Where a tap's shank passes through the wall of a water jug, this ring keeps the joint tight from outside.
- Shank: 16.5 mm across. Hole in the wall: 17 mm.
- The wall is flat over 27 mm round the hole.
- On the tap's side the ring bears on a shoulder 22 mm across, level with a loose tether ring round it, which is 22.2 mm inside and 30 mm outside and should be lightly pinched.
- A nut inside the jug closes the gap between shoulder and wall to 2.4 mm, and to 2.1 mm if overtightened.
- The joint must also keep the tap from turning when its lever is pushed.
- Water at up to 0.1 bar, cold, for drinking.
- One for each jug, 100,000 a year.

The leak to stop runs through the 0.25 mm gap between shank and hole, so the seal should press hardest there. One face is therefore bevelled: the ring is 3.2 mm thick at its bore and 2.8 mm at its edge, and the thick inner edge is driven toward the gap.

Silicone is soft, grips by friction and suits drinking water. The mean thickness is 3 mm, so the normal gap of 2.4 mm squeezes it by 20% and the tightest by 30%.

The bore of 16 mm is stretched over the 16.5 mm shank and stays put during assembly. At 25 mm outside, the ring covers the shoulder and overlaps the tether ring by 1.4 mm all round, enough to pinch it. It is compression moulded and parted at its flat face, which leaves the bevel free of flash.

CAD program (CadQuery, mm):

```python
"""Outer washer. Its bevel faces the hole in the wall."""

import cadquery as cq

WASHER_R, WASHER_BORE, WASHER_T, BEVEL = 12.5, 16, 3, 0.2


result = (
    cq.Workplane("XZ")
    .polyline([
        (WASHER_BORE / 2, 0),
        (WASHER_R, 0),
        (WASHER_R, WASHER_T - BEVEL),
        (WASHER_BORE / 2, WASHER_T + BEVEL),
    ])
    .close()
    .revolve(360, (0, 0, 0), (0, 1, 0))
)
```
